- Keeps a copper contact leaf pressed on a busway bar when the copper is hot and has lost some of its own spring. It need not carry current.
- Datum: the back of the switch box, measured outward; heights from the face of the strap that carries the leaf (mm).
- Leaf: 13 wide, 1.2 thick. It lies flat on the strap from 5 to 21, rises to 5.9 at 28.8, then falls at 33° to its contact at 35.9. The bar pushes it out by 0.39.
- Strap and leaf have 3.1 holes at 9.5 and 16.5.
- Nothing may stand more than 8.8 above the strap's face, because of the next live bar.
- Air at 40 °C, copper hotter.
- Two leaves in each of four jaws, 3,000 switches: 24,000 a year.

Spring steel keeps its force at temperatures where copper slowly relaxes, so the pressure comes from a separate steel strip, 0.8 mm thick, on the leaf's back. Blanking and multi-slide forming suit 24,000 a year; zinc flake protects it without the hydrogen that plating can leave in hard steel.

- **Where it presses.** It bridges the leaf's crest and lies on the falling flank, ending about 1.4 mm short of the contact line. Pressing farther back would lose force to the leaf's own bending.
- **Preload.** It is formed further closed than it sits, so that it already presses before the bar arrives. With a first bend of 44.5° it would only just lie on the leaf, with no preload at all. The bend is therefore 42.5°, which lowers the free tip by 13.5 x tan 2° = 0.47 mm; the leaf pushes the tip back up when the rivets draw the foot flat.
- **Stress.** The bar adds at most 0.39 mm: over about 16.5 mm, 3 x 206,000 x 0.8 x 0.39 / (2 x 16.5²) = 354 MPa, which leaves spring steel plenty for the preload. With the preload's 0.47 mm, 0.86 mm in all, it comes to 781 MPa; hardened spring strip yields above 1,000.
- **Fixing.** It has the leaf's width and hole positions, so the same two rivets hold both.
- **Height.** Its top is 7.2 mm above the strap as formed. In use the crest rises by less than the tip's 0.86 mm, so it stays below 8.1, under the 8.8 allowed.

The model, in CadQuery:

```python
"""Jaw spring. Steel backing: its tip lies on the leaf just behind the contact.

Drawn as formed, before the leaf pushes its tip up: the first bend gives the preload.
"""

from math import atan2, cos, degrees, radians, sin
import cadquery as cq

JAW_W, LEAF_T, BACKING_T, JAW_RIVETS, JAW_RIVET_D = 13, 1.2, 0.8, (9.5, 16.5), 3
LEAF_ROOT, LEAF_CREST, LEAF_FALL = 5, cq.Vector(28.5, 6.2), -33
PRESET = 2  # degrees that the spring is formed tight at its first bend


def polar(length, angle):
    return cq.Vector(length * cos(radians(angle)), length * sin(radians(angle)))


def mitre(thickness, angle_in, angle_out):
    """Step from a corner of the middle line to the corner of the sheet's upper side."""
    half_turn = (angle_out - angle_in) / 2
    return polar(thickness / 2 / cos(radians(half_turn)), angle_in + half_turn + 90)


def at_corners(*points):
    first, second = (cq.selectors.NearestToPointSelector(p.toTuple()) for p in points)
    return first + second


mid = LEAF_T + BACKING_T / 2
on_leaf = LEAF_CREST + polar((LEAF_T + BACKING_T) / 2, LEAF_FALL + 90)
corners = [
    cq.Vector(LEAF_ROOT, mid),
    cq.Vector(21, mid),
    on_leaf + polar(-1.8, LEAF_FALL),
    on_leaf + polar(6.5, LEAF_FALL),
]
slope, flank = corners[2] - corners[1], corners[3] - corners[2]
rise, fall = degrees(atan2(slope.y, slope.x)) - PRESET, LEAF_FALL - PRESET
corners[2] = corners[1] + polar(slope.Length, rise)  # all beyond the first bend turns with it
corners[3] = corners[2] + polar(flank.Length, fall)
steps = [
    polar(BACKING_T / 2, 90),
    mitre(BACKING_T, 0, rise),
    mitre(BACKING_T, rise, fall),
    polar(BACKING_T / 2, fall + 90),
]
upper = [p + s for p, s in zip(corners, steps)]
lower = [p - s for p, s in zip(corners, steps)]
inside_r = 4 * BACKING_T

spring = (
    cq.Workplane("XY")
    .polyline(lower + upper[::-1])
    .close()
    .extrude(JAW_W / 2, both=True)
    .edges("|Z")
    .edges(at_corners(lower[1], upper[2]))
    .fillet(inside_r + BACKING_T)
    .edges("|Z")
    .edges(at_corners(upper[1], lower[2]))
    .fillet(inside_r)
)

jaw_rivet_holes = (
    cq.Workplane("XZ")
    .pushPoints([(x, 0) for x in JAW_RIVETS])
    .circle(JAW_RIVET_D / 2 + 0.05)
    .extrude(-LEAF_T - BACKING_T)
)

result = spring.cut(jaw_rivet_holes)
```
